Pads at a gripper's fingertips touch the workpiece and wear, so customers replace them. Each finger has two.
- Seat: a channel in the aluminium finger, 10 wide and 2.8 deep, running across the finger.
- Fixing: one M4 screw from behind, on the pad's centre, whose end reaches 4.1 past the channel's floor.
- The working face must stand at least 4 mm out of the finger.
- Load: up to 213 N square to the face, if one finger takes the whole grip force. In the face, about 8 N in any direction from the part's weight and the robot's motion.
- Workpieces are oily metal.
- 2,000 a year.

The side load can come from any direction, so the face has crossed 90 degree vees, 2 mm apart and 0.85 deep. They leave 25 small pyramids, and the grooves give the oil somewhere to go. Each top keeps a flat 0.3 mm wide, so 213 N presses with 213 / (25 × 0.09) = 95 MPa, which hardened steel bears easily.

The pad is 9.9 square, so the channel's walls keep it from turning on its single screw. At 8 mm thick it stands 5.2 out of the finger. The tapped hole is 6.3 deep with a flat floor, and 0.85 mm of steel remains between it and the bottoms of the vees. The thread is 5.2 deep, so the screw's 4.1 never reaches its end.

I mill it from O1 and harden only the serrations, which leaves the thread tough. The back is ground after hardening, so that it sits flat in the channel.

The part in CadQuery (millimetres):

```python
"""Grip insert."""

import cadquery as cq

PITCH = {2.5: 0.45, 3: 0.5, 4: 0.7, 5: 0.8, 6: 1, 7: 1}
FINGER_M = 4
INSERT_W = 10
INSERT_T = 8
INSERT_R = 0.8
INSERT_PLAY = 0.1
SERRATION_PITCH, SERRATION_DEPTH = 2, 0.85
INSERT_THREAD = 5.2
INSERT_CORE = 6.3


def serration_lines():
    return [k * SERRATION_PITCH - INSERT_W / 2 for k in range(INSERT_W // SERRATION_PITCH + 1)]


grip = (
    cq.Workplane("XY")
    .rect(INSERT_W - INSERT_PLAY, INSERT_W - INSERT_PLAY)
    .extrude(INSERT_T)
    .edges("|Z")
    .fillet(INSERT_R)
)
for plane in ("XZ", "YZ"):  # crossed 90 degree vees leave pyramids
    vees = (
        cq.Workplane(plane)
        .pushPoints([(line, INSERT_T) for line in serration_lines()])
        .polygon(4, 2 * SERRATION_DEPTH)
        .extrude(INSERT_W, both=True)
    )
    grip = grip.cut(vees)
grip = grip.cut(cq.Workplane("XY").circle((FINGER_M - PITCH[FINGER_M]) / 2).extrude(INSERT_CORE))
grip = grip.cut(cq.Workplane("XY").circle(FINGER_M / 2).extrude(INSERT_THREAD))

result = grip
```
